Below the belt, each mouth of an oven tunnel is filled by a removable insulated pan; this part is its outer face, and also keeps the conveyor from shifting sideways. The datum is the middle of the conveyor's underside, at the end wall's outer face. The conveyor is 690 mm wide and slides in lengthwise. The mouth is 700 mm wide and reaches 123 mm down. The pan behind, 696 × 123 mm, has 3.2 mm holes 337 mm to each side, 30.75 and 92.25 mm down. M5 threads in the wall lie 265 mm to each side, 141 mm down, and screw heads in the wall begin 168 mm down. Sideways knocks reach 200 N. Staff take it off weekly, by hand. Make 400 a year.

One flat piece of 1.5 mm 304 can cover the mouth, hold the pan and guide the conveyor, so I cut it by laser with no bends.

It is 720 mm wide, which laps the wall by 10 mm at each side. It reaches 151 mm down, so a 28 mm ear below the mouth takes two 5.5 mm holes for hand-turned M5 screws. That leaves 17 mm to the screw heads underneath. Four 4.5 mm holes match the pan.

The upper edge is level with the conveyor's underside. At its ends two horns stand 8 mm higher, 693 mm apart, and leave the conveyor 1.5 mm at each side. A horn is 13.5 mm wide and is loaded in the plane of the sheet. A 200 N knock at its tip gives 200 × 8 / 45.6 = 35 MPa, so it needs no thicker metal. The conveyor still slides in lengthwise between the horns.

CAD program (FreeCAD, mm):

```python
"""Lower closure plate, drawn upside down: Z runs down from the conveyor's underside, and X outward from the wall."""

import FreeCAD as App
import Part
from FreeCAD import Vector

STOUT = 1.5
CLEAR = {3: 3.2, 4: 4.5, 5: 5.5, 6: 6.6, 8: 9}
SIDES = (-1, 1)
MOUTH_W = 700
CLOSURE_H = 123
CLOSURE_PLAY = 2
CLOSURE_EAR, CLOSURE_LAP = 28, 10
WING_HOLES = [(s * 265, CLOSURE_H + 18) for s in SIDES]
PAN_SCREW = 11
CLOSURE_PAN = (MOUTH_W - 2 * CLOSURE_PLAY, CLOSURE_H)
CLOSURE_HOLES = [
    (i * (CLOSURE_PAN[0] / 2 - PAN_SCREW), CLOSURE_H / 2 + j * CLOSURE_PAN[1] / 4)
    for i in SIDES
    for j in SIDES
]
FRAME_W = 690
HORN_H = 8

y = MOUTH_W / 2 + CLOSURE_LAP
horn_y = FRAME_W / 2 + 1.5

plate = Part.makeBox(STOUT, 2 * y, CLOSURE_H + CLOSURE_EAR, Vector(0, -y, 0))

# horns locate the conveyor sideways
horns = [
    Part.makeBox(STOUT, y - horn_y, HORN_H, Vector(0, start, -HORN_H))
    for start in (-y, horn_y)
]

holes = [
    Part.makeCylinder(CLEAR[screw] / 2, STOUT, Vector(0, hole_y, hole_z), Vector(1, 0, 0))
    for screw, points in ((5, WING_HOLES), (4, CLOSURE_HOLES))
    for hole_y, hole_z in points
]

result = plate.multiFuse(horns).cut(Part.makeCompound(holes)).removeSplitter()
Part.show(result)
```
